Cover for the back of a robot finger's middle link, four in each hand, 400 a year. From the link's own joint axis, x runs across, y to the back, and z to the next joint at 34 mm.

Requirements:
- Lie over a gear housing whose flat back is at y = 10.15, from z = -5.9 to 8.2. A motor continues at the same height to z = 27.7.
- Fix to the link's frame at y = 2.4, z = 15.5. On the left is a flat at x = -6.75 with an M1.6 thread; on the right is another M1.6 thread, whose screw sits tight on the frame with its head, 3 mm across, from x = 7.55 to 9.15. It is sunk into a ridge of the frame, which stands out to x = 7.95 between y = 0.8 and 4.
- Meet the gripping-side cover near y = 2.5; the finger is 18.3 mm wide there. The seam keeps 3 mm from the middle of both covers' screws: it passes on the gripping side of this cover's, then on the back side of the other's, at y = 2.4, z = 21.7. Beside the next joint it runs at y = 6.
- Leave room for the next link's cover, whose tongue is 9.9 mm wide and reaches back to z = 28.1 when straight.
- Clear the next link's bearings, which turn between the frame's two cheeks and reach x = ±5.2. The cheeks lie from x = ±5.3 to ±6.75, and their tops are flat at y = 4 as far as z = 34.
- Cover the housing's rear end in the same way.
- Withstand a 15 N push from another fingertip.

The cover has to locate on metal at a few known places and stay clear of everything else, since a sintered part varies by some tenths. I make it in PA12 with a 0.9 mm wall and give it 0.3 mm of play wherever it doesn't rest. Only beside the spine is there less, about 0.2 mm at the rear; a touch there does no harm, since the spine lies on the same housing.

A spine 3 mm wide lies on the housing's flat back and passes the 15 N straight into it. It ends at z = 7.9. Ahead of that the wall stands 0.4 to 0.55 mm off the motor, and a push can bend it only that far before the motor takes the load. On the left a 5.2 mm boss is clamped to the frame under the screw's head. On the right the screw goes in through a 3.6 mm hole and its head is simply a peg there, so that side needs no clamping and can't pull the shell out of shape.

At the rear a tongue 9.9 mm wide runs over the housing's end to z = -5.9. At the front a notch 11.2 mm wide starts at z = 27.45 and leaves 0.65 mm round the next tongue. The horns beside that notch would be weak alone, so ribs stand them on the frame's cheeks.

The model, in CadQuery:

```python
"""Middle back."""

import math
import cadquery as cq

HUB_PROUD = 0.05
WASHER_T = 0.5
FORK_PLAY = 0.05
LEAD_IN = 0.3
FOOT_BLEND = 2.6
SMALL_CORNER = 1.1
FOOT_TOP = -0.9

# the small module, which drives this link and the next
m, teeth, worm_d = 0.3, 30, 3.3
motor_d, face = 8, 8.2
worm_end, tail_wall = 4.4, 1
half, flange_t = 4.7, 0.5
foot_h, foot_holes = 3.5, (8.3, 12.9)
screw, screw_head = 1.6, 3
cheek_t, cheek_r = 1.5, 4
frame_start, floor_t = 6, 0.8

centres = (m * teeth + worm_d) / 2
hub = half + flange_t + HUB_PROUD
gap = hub + FORK_PLAY
fork = hub + cheek_t
tail = worm_end + WASHER_T + tail_wall
crown = centres + motor_d / 2
sole = FOOT_TOP - foot_h

CORNER = 1.6
RAIL_TOP = 4
RAIL_RISE = 0.3
WALL = 0.9
FULLNESS = 0.62
PRINT_PLAY = 0.3  # between a sintered cover and all that it doesn't rest on
SPLIT_Y, COVER_SCREW_Y, COVER_LOBE_R, COVER_BOSS_R, COVER_SEAT = 2.5, 2.4, 3, 2.6, 1.1
COVER_SCREW_HEAD = 3.2
GRIP_SCREW_STEP = 6.2
SPINE_W = 3
HORN_RIB_END = 1

# the middle link
length, screw_z = 34, 15.5
side_start, palm_start, back_start = 4.4, 6.4, 1.5
ear, palm_end = 4.5, 8.3
rows = ((-7, 9.15, 6.5, 11.2, 6, 3.2, 5.5), (5, 9.15, 6.7, 11.4, 6, 3.2, 5.5), (14.5, 9.15, 7.5, 11.6, 7, 4.2, 5.8),
        (26, 9.15, 6.4, 11.5, 7.5, 3.6, 5.5), (40, 9.15, 6, 11, 7.5, 2.8, 5))


def belt(plane, *circles):
    """The outline of a belt that runs counter-clockwise round circles (u, v, radius); a negative radius is an inside corner, 0 a sharp one."""
    runs = []
    for (u0, v0, r0), (u1, v1, r1) in zip(circles, circles[1:] + circles[:1]):
        heading = math.atan2(v1 - v0, u1 - u0) - math.asin((r1 - r0) / math.hypot(u1 - u0, v1 - v0))
        out = cq.Vector(math.sin(heading), -math.cos(heading))
        runs.append((cq.Vector(u0, v0) + out * r0, cq.Vector(u1, v1) + out * r1))
    outline = plane.moveTo(runs[0][0].x, runs[0][0].y)
    for (_, end), (following, _) in zip(runs, runs[1:] + runs[:1]):
        outline = outline.lineTo(end.x, end.y)
        if (following - end).Length > 1e-6:
            outline = outline.tangentArcPoint((following.x, following.y), relative=False)
    return outline.close()


def section(z, x0, x1, y0, y1, across_x, low, high):
    """A skin's outline at z: four flats, joined by corners that are across_x wide, and low or high deep."""
    corners = (((x1, y0), (-across_x, 0), (0, low)), ((x1, y1), (0, -high), (-across_x, 0)),
               ((x0, y1), (across_x, 0), (0, -high)), ((x0, y0), (0, low), (across_x, 0)))
    poles = [[cq.Vector(*c, z) + cq.Vector(*leg) * share for leg, share in ((a, 1), (a, 1 - FULLNESS), (b, 1 - FULLNESS), (b, 1))]
             for c, a, b in corners]
    return cq.Wire.assembleEdges([edge for p, q in zip(poles, poles[1:] + poles[:1])
                                  for edge in (cq.Edge.makeBezier(p), cq.Edge.makeLine(p[-1], q[0]))])


def evened(rows, count=16):
    """Rows at even steps, on curves that pass through the given ones and never overshoot them."""
    steps = [math.hypot(b[0] - a[0], max(abs(v - u) for u, v in zip(a[1:5], b[1:5]))) for a, b in zip(rows, rows[1:])]
    rates = [[(v - u) / h for u, v in zip(a, b)] for a, b, h in zip(rows, rows[1:], steps)]
    slopes = [rates[0], *([2 * p * q / (p + q) if p * q > 0 else 0 for p, q in zip(a, b)] for a, b in zip(rates, rates[1:])), rates[-1]]
    out = []
    for i in range(count):
        run, k = i * sum(steps) / (count - 1), 0
        while k < len(steps) - 1 and run > steps[k]:
            run, k = run - steps[k], k + 1
        t, h = run / steps[k], steps[k]
        out.append([(1 + 2 * t) * (1 - t) ** 2 * a + t * (1 - t) ** 2 * h * p + t * t * (3 - 2 * t) * b + t * t * (t - 1) * h * q
                    for a, b, p, q in zip(rows[k], rows[k + 1], slopes[k], slopes[k + 1])])
    return out


def skin(wall=0):
    """The smooth solid through the link's rows, or with a wall the room inside it."""
    inset = [(z, wall - side, side - wall, wall - palm, back - wall, a - wall, b - wall, c - wall)
             for z, side, palm, back, a, b, c in rows]
    return cq.Workplane(obj=cq.Solid.makeLoft([section(*row) for row in evened(inset)]))


def frame_profile():
    r, bottom = SMALL_CORNER, sole - floor_t
    floor_end = foot_holes[1] + foot_h / 2 + WALL
    return belt(cq.Workplane("YZ"),
                (bottom + r / 2, frame_start + r / 2, r / 2), (RAIL_TOP - CORNER, frame_start + CORNER, CORNER), (0, length, cheek_r),
                (sole + RAIL_RISE - FOOT_BLEND, floor_end + FOOT_BLEND, -FOOT_BLEND), (bottom, floor_end, 0))


def cover_side():
    """What a link's covers keep, seen along its joint: cut back where the neighbours fold in, with an ear over each cheek."""
    far, r = 25, 1.5
    return belt(cq.Workplane("YZ"),
                (-far, palm_start, 0), (-4.5, palm_start, 0), (-3, side_start, 0), (4, side_start, 0), (6.5, back_start, 0),
                (far, back_start, 0), (far, length - 2, 0), (crown - r, length + 0.6, 0), (1, length + 0.3, ear),
                (1 - ear - r, length - palm_end + r, -r), (-far, length - palm_end, 0))


def seam_side(gap):
    """The back cover's side of the seam, which winds round both covers' screws and rises over the ears."""
    far = 25
    low, high, lobe, rise, r = SPLIT_Y + gap, ear + 1.5 + gap, COVER_LOBE_R - gap, length - palm_end, 1 + gap
    return belt(cq.Workplane("YZ"),
                (far, -far, 0), (far, 2 * length, 0), (high, 2 * length, 0), (high, rise + 3, 0),
                (COVER_SCREW_Y, screw_z + GRIP_SCREW_STEP, -COVER_LOBE_R - gap), (COVER_SCREW_Y, screw_z, lobe),
                (low - r, screw_z - lobe - r - 0.5, -r), (low, -far, 0))


def tongue_plan(plane, play=0):
    """The back cover's tongue over the worm's tail."""
    side = hub - LEAD_IN + play
    bottom, top, r = -tail - play, 3 * tail, 0.6 * side
    return belt(plane, (r - side, bottom + r, r), (side - r, bottom + r, r), (side - r, top - r, r), (r - side, top - r, r))


def cover_screw_hole():
    """The left screw clamps a cover's boss to the rail. The right one is tight on the frame's ridge, and its head is a peg in the cover's wall."""
    seat, play = fork + COVER_SEAT, 2 * PRINT_PLAY
    peg_r, screw_r, head_r = (COVER_SCREW_HEAD + play) / 2, (screw + play) / 2, (screw_head + play) / 2
    return (
        cq.Workplane("XY", origin=(0, COVER_SCREW_Y, screw_z))
        .polyline([(-20, 0), (-20, peg_r), (-seat, peg_r), (-seat, screw_r), (0, screw_r), (0, head_r), (20, head_r), (20, 0)])
        .close()
        .revolve(360, (0, 0), (1, 0))
    )


def back_trim():
    tongue = tongue_plan(cq.Workplane("XZ", origin=(0, centres, 0))).extrude(-34)
    return (
        cover_side().extrude(40, both=True)
        .union(tongue)
        .intersect(seam_side(PRINT_PLAY / 2).extrude(40, both=True))
    )


def spine():
    """The rib by which a back cover and its tongue lie on the housing."""
    return cq.Workplane(origin=(0, crown, -2 * tail)).box(SPINE_W, 30, 2 * tail + face - LEAD_IN, centered=(True, False, False))


# the horns beside the next link's tongue stand on the cheeks, clear of the turning bearings
inner = gap + PRINT_PLAY
ribs = (
    cq.Workplane(origin=(inner, 0, length - palm_end))
    .box(fork - inner, 20, palm_end - HORN_RIB_END, centered=False)
    .mirror("YZ", union=True)
    .intersect(skin(WALL / 2))
    .cut(frame_profile().extrude(40, both=True))
)

boss = (
    cq.Workplane("YZ", origin=(-20, (COVER_SCREW_Y + crown) / 2, screw_z))
    .slot2D(crown - COVER_SCREW_Y + 2 * COVER_BOSS_R, 2 * COVER_BOSS_R)
    .extrude(20 - fork)
)
room = skin(WALL).cut(boss).cut(spine())
next_tongue = tongue_plan(cq.Workplane("XZ", origin=(0, 0, length)), 2 * PRINT_PLAY + FORK_PLAY).extrude(40, both=True)

cover = (
    skin()
    .cut(room)
    .intersect(back_trim())
    .union(ribs)
    .cut(next_tongue)
    .cut(cover_screw_hole())
)

result = cover
```
